Where a multicopter's leg meets its landing skid, two tubes must be joined at a right angle. The joint is split in two along the plane of the tubes' axes. Design one half, usable on both sides.

Datum: where the axes cross; x along the skid, y up the leg, mm.
- Skid: 20 mm aluminium tube, running through.
- Leg: 20 x 18 mm carbon tube, ending at y = 11, with a 4.2 mm hole through both walls at y = 30, square to the split.
- A foam sleeve on the skid starts 31 from the leg's axis.
- A hard landing brings 135 N along the leg; it must not slide down or turn.
- Mud, pesticide and knocks.
- The skid must be replaceable with a screwdriver.
- 1,600 halves a year.

With 1,600 identical pieces a year a mould pays, and one shape for both sides needs only one cavity. I use PA6 with 30 % glass, which is stiff enough to clamp and takes knocks.

Each half has a 4.5 mm clearance hole on one side of the leg and a screw boss on the other, both 20 mm out and 20 mm up. Turned face to face, each half's boss takes the other's thread-forming screw, so no nuts are needed.

The faces stay 0.4 mm short of the middle plane, so the screws squeeze the tubes before the halves touch. Walls are 3.5 mm round the skid and 3 mm round the leg, joined by a 3.6 mm web.

A 4 mm peg enters the leg's hole and stops it from sliding or turning. Two pegs share 135 N over 25 mm², about 5 MPa. The half reaches 28 mm along the skid, clear of the foam. Its ends lean 3 degrees, so that the mould's halves shut there without rubbing.

CAD program (build123d, mm):

```python
"""Tee half. The skid runs along x and the leg along y. Two halves face each other, each with a boss for the other's screw."""

from build123d import *

TUBE_D = 20
COLLAR_D = 27
TEE_HALF, TEE_H, TEE_WEB, TEE_GAP = 28, 44, 4, 0.4
TEE_SCREW, TEE_PEG, TEE_BOSS = 20, 30, 13
TEE_DRAFT = 3  # cavity and core shut on each other at the three open ends
CLEAR = {3: 3.4, 4: 4.5, 5: 5.5, 6: 6.4}
X, Y, Z = (1, 0, 0), (0, 1, 0), (0, 0, 1)
ON = (Align.CENTER, Align.CENTER, Align.MIN)
CUT, KEEP = Mode.SUBTRACT, Mode.INTERSECT


def rod(at, along, d, length, mode=Mode.ADD):
    with Locations(Plane(at, z_dir=along)):
        Cylinder(d / 2, length, align=ON, mode=mode)


def block(xs, ys, zs, mode=Mode.ADD):
    with Locations((sum(xs) / 2, sum(ys) / 2, sum(zs) / 2)):
        Box(abs(xs[1] - xs[0]), abs(ys[1] - ys[0]), abs(zs[1] - zs[0]), mode=mode)


def tee_limits():
    """The drafted outline of a tee half."""
    with BuildPart() as limits:
        with BuildSketch(Plane.XY.offset(TEE_GAP)):
            Polygon((-TEE_HALF, -15), (TEE_HALF, -15), (TEE_HALF, TEE_SCREW + 5), (15, TEE_H), (-15, TEE_H), (-TEE_HALF, TEE_SCREW + 5), align=None)
        extrude(amount=16, taper=TEE_DRAFT)
    return limits.part


def tee_grooves():
    with BuildPart() as grooves:
        rod((-40, 0, 0), X, TUBE_D, 80)
        rod((0, 0, 0), Y, TUBE_D, 60)
        rod((0, TEE_PEG, TUBE_D / 2 - 2.5), Z, 4, 3, CUT)  # peg that enters the leg
    return grooves.part


limits, grooves = tee_limits(), tee_grooves()
with BuildPart() as tee:
    rod((-40, 0, 0), X, COLLAR_D, 80)
    rod((0, 0, 0), Y, COLLAR_D - 1, 60)
    fillet(tee.edges(Select.NEW), 1.5)
    block((-40, 40), (0, 60), (-TEE_WEB, TEE_WEB))
    fillet([e for e in tee.edges(Select.NEW) if e.center().Z > 0 and abs(e.center().X) < 39 and e.center().Y < 59], 1)
    with Locations((TEE_SCREW, TEE_SCREW, TEE_WEB)):
        Cone(4.9, 4.6, TEE_BOSS - TEE_WEB, align=ON)
    fillet(tee.edges().filter_by(GeomType.CIRCLE).filter_by(lambda e: abs(e.radius - 4.9) < 0.01), 1)
    add(limits, mode=KEEP)
    add(grooves, mode=CUT)
    rod((-TEE_SCREW, TEE_SCREW, 0), Z, CLEAR[4], TEE_WEB, CUT)
    with Locations((TEE_SCREW, TEE_SCREW, 0)):
        Cone(1.55, 1.68, TEE_BOSS, align=ON, mode=CUT)  # pilot for a 4.2 thread-forming screw

result = tee.part
```
